The ankle of a 33 kg running robot turns on this piece, which joins the foot to the shin and to the push rod that tilts it.

Take the ankle axis as datum. The shin's fork is 25 mm wide inside, and its 10 mm pin runs in two flanged bushes pressed into your piece, 12 mm outside with 1 mm flanges. The rod's 8 mm pin lies 27 mm ahead, level with the axis when the foot is flat. A screw and a 9 mm washer close each end of that pin. The rod's eye has an 11 mm radius and is 9 mm wide with its washers; the shank above it is 16 mm wide. The rod stays parallel to the shin while the foot tilts 45 degrees either way. The foot plate's top is 32.2 mm below the axis, with four M4 screws from below, 30 mm ahead and 8 mm behind, 6 mm to each side.

Peak torque is 60 N m. Dry, dusty tracks. We need 400 a year.

At 45 degrees of tilt the rod's lever shrinks to 27 x cos 45 = 19.1 mm, so 60 N m becomes 3.1 kN at its pin. That load and the thin walls round the slot call for 7075, and 400 a year suits milling from bar.

The block is 22.8 mm wide; with the bushes' flanges it fills the fork with 0.1 mm of play on each side. A 9.1 mm slot takes the rod's eye. Its floor slopes at 45 degrees, which lets the rod lie over to its limit and still leaves 3.4 mm above the bush bore. A deeper well clears the eye itself.

The cheeks beside the slot are 6.85 mm thick. Wells for the screws and washers take 3 mm and leave 3.85 mm, of which about 3.4 mm bears on the chamfered pin: 3,100 / (2 x 8 x 3.4) = 57 MPa.

The foot widens to 52 mm to spread the four screws. A 15.5 mm hole through the middle saves weight where little load passes.

CAD program (OpenSCAD, mm):

```openscad
// Ankle block. Origin on the ankle axis, X back, Y up.

$fn = 96;
eps = 0.01;

ANKLE_HEIGHT = 42;
ANKLE_LEVER = 27;
ANKLE_RANGE = [-45, 45];  // the controller's limits
TIGHT = 0.02;
LEAD = 0.5;
PITCH_M4 = 0.7;
CUTTER_R = 4.2;  // inside corners of milled pockets
THRUST = 0.5;
ANKLE_ROD_EYE = 11;
ANKLE_EYE = 10;
ANKLE_PIN = 10;
ROD_JOINT = [8, 16, 8, 5, 13];  // GE 8 C, 15.6 kN static: bore, outside, the widths of inner and outer ring, and the ball
ROD_SIDE = ROD_JOINT[2] / 2 + THRUST + 0.05;
SOLE = 5;
FOOT_PLATE = 4.76;
BLOCK_HALF = 11.4;
BLOCK_SCREWS = [for (x = [-30, 8], y = [-6, 6]) [x, y]];
BLOCK_PIN_WELL = [10.4, 3];  // diameter, depth

BLOCK_BASE = SOLE + FOOT_PLATE - ANKLE_HEIGHT;
SLOT_PIN = ANKLE_LEVER * [cos(180 - ANKLE_RANGE[1]), sin(180 - ANKLE_RANGE[1])];  // the rod's pin, seen along the slot's floor
EYE_FLOOR = round((SLOT_PIN[1] - ANKLE_ROD_EYE - 0.5) * 10) / 10;

// Reamed so that a pin of diameter d, ground to h5, is tight at all limits.
function race_pin_hole(d) = d - 0.03;

// The outline round circles [x, y, r].
module belt(circles) {
    hull()
        for (c = circles)
            translate([c[0], c[1]]) circle(c[2]);
}

module slab(x0, x1, y0, y1, r = 0) {
    offset(r = r) offset(delta = -r)
        translate([x0, y0]) square([x1 - x0, y1 - y0]);
}

module pad(z0, z1) {
    translate([0, 0, z0]) linear_extrude(z1 - z0) children();
}

// A round hole that goes down from z = 0, with a lead-in if it fits.
module hole(d, depth, lead = 0) {
    rotate_extrude()
        polygon(concat(
            [[0, -depth], [d / 2, -depth]],
            lead > 0 ? [[d / 2, -lead]] : [],
            [[d / 2 + lead, 0], [d / 2 + lead, eps], [0, eps]]
        ));
}

// A blind thread, with room under the screw for the tap's lead.
module tapped(m, pitch, engaged) {
    hole(m, engaged + 3.5 * pitch);
}

difference() {
    pad(-BLOCK_HALF, BLOCK_HALF)
        belt([[0, 0, 12], [-ANKLE_LEVER, 0, ANKLE_EYE], [-35, BLOCK_BASE + 2, 2], [13, BLOCK_BASE + 2, 2]]);

    rotate([0, 0, ANKLE_RANGE[1]]) {
        pad(-ROD_SIDE, ROD_SIDE)
            slab(-60, 30, EYE_FLOOR + 1.8, 50);
        // room for the rod's eye
        rotate([-90, 0, 0])
            pad(EYE_FLOOR, SLOT_PIN[1])
                slab(SLOT_PIN[0] - 9, SLOT_PIN[0] + 9, -ROD_SIDE, ROD_SIDE, CUTTER_R);
    }

    // ankle pin
    translate([0, 0, BLOCK_HALF])
        hole(ANKLE_PIN + 2 - TIGHT, 2 * BLOCK_HALF + eps, LEAD);

    // rod pin, with a well on each side
    for (turn = [0, 180])
        translate([-ANKLE_LEVER, 0, 0]) rotate([turn, 0, 0]) translate([0, 0, BLOCK_HALF])
            hole(BLOCK_PIN_WELL[0], BLOCK_PIN_WELL[1]);
    translate([-ANKLE_LEVER, 0, BLOCK_HALF - BLOCK_PIN_WELL[1]])
        hole(race_pin_hole(ROD_JOINT[0]), 2 * BLOCK_HALF, 0.3);

    translate([-11, -21, BLOCK_HALF])
        hole(15.5, 2 * BLOCK_HALF + eps);

    // foot screws
    translate([0, BLOCK_BASE, 0]) rotate([90, 0, 0])
        for (p = BLOCK_SCREWS)
            translate(p) tapped(4, PITCH_M4, 7.5);
}
```
